We need 3,000 a year of the plate that hangs a blower under the ceiling of a cell-culture chamber. It also shuts the ceiling's opening, so that air at 37 °C, humid and with 5% CO2, stays away from the motor above.

Positions are (x, y) in mm from the fan axis. The opening runs from x = -110 to 60 and y = -65 to 65. Eight M4 studs hang round it, at x = -118, -20 and 78 and y = -78, 0 and 78, without (-20, 0). A soft gasket lies between.

On top: a 330 g motor with a 6 mm shaft and M4 screws at (0, ±19), and a 12 mm shaft seal. Below: a scroll on M4 at (-64, 50) and (72, -44), and M4 duct posts at (-90, ±55). An M10 gas barb passes at (-90, -31), and 10 mm grommets at (-90, -6), (-90, 18) and (-90, 36). Pulling off the filter adds an estimated 28 N. Cleaning is with ethanol.

Everything here bolts to one plane, so the part is a flat plate with holes, laser-cut from 2 mm stainless 304. Humid air and ethanol rule out painted steel with cut holes. Electropolishing leaves it smooth to wipe.

The plate is 220 x 180 mm. It overlaps the opening by 20 mm on the left, 30 mm on the right and 25 mm at front and back, which gives the gasket its land. The stud holes lie in this land, 12 mm from the plate's edge.

The shaft hole is 8 mm. That clears the shaft by 1 mm all round and leaves a 2 mm ledge under the 12 mm seal. The scroll hangs on two studs pressed into 4 mm holes, so it comes off from below while the motor stays in place. One of them, at x = 72, lies under the gasket, so its head must be flush.

Motor screws and duct posts get 4.5 mm clearance holes. Barb and grommets share one size, 10.2 mm.

The model, in FreeCAD:

```python
"""Blower plate. The fan axis stands at x = 125, y = 310; the underside is z = 0."""

import FreeCAD as App
import Part
from FreeCAD import Vector

PLATE = 2
CLEAR = 4.5
FAN_X = 125
FAN_Y = 310
PLATE_AT = (105, FAN_Y)
PLATE_W = 220
PLATE_D = 180
PLATE_STUDS = [(PLATE_AT[0] + x, FAN_Y + y) for x in (-98, 0, 98) for y in (-78, 0, 78) if x or y]
MOTOR_SCREWS, EARS = [(0, -19), (0, 19)], [(-64, 50), (72, -44)]  # about the fan's axis
PORTS_X = 35
POSTS, PROBES, GAS_AT, SAMPLE_AT = [(PORTS_X, 255), (PORTS_X, 365)], [(PORTS_X, 328), (PORTS_X, 346)], (PORTS_X, 279), (PORTS_X, 304)


def about(centre, spots):
    return [(centre[0] + x, centre[1] + y) for x, y in spots]


def holes(diameter, spots, reach=5):
    return [Part.makeCylinder(diameter / 2, 2 * reach, Vector(x, y, -reach)) for x, y in spots]


def slab(centre, width, height, radius, thickness):
    corner = Vector(centre[0] - width / 2, centre[1] - height / 2, 0)
    piece = Part.makeBox(width, height, thickness, corner)
    upright = [e for e in piece.Edges if e.BoundBox.ZLength > thickness / 2]
    return piece.makeFillet(radius, upright)


plate = slab(PLATE_AT, PLATE_W, PLATE_D, 8, PLATE)
cutters = holes(CLEAR, PLATE_STUDS + POSTS + about((FAN_X, FAN_Y), MOTOR_SCREWS))
cutters += holes(4, about((FAN_X, FAN_Y), EARS))
cutters += holes(8, [(FAN_X, FAN_Y)])
cutters += holes(10.2, [GAS_AT, SAMPLE_AT, *PROBES])

result = plate.cut(cutters)
Part.show(result)
```
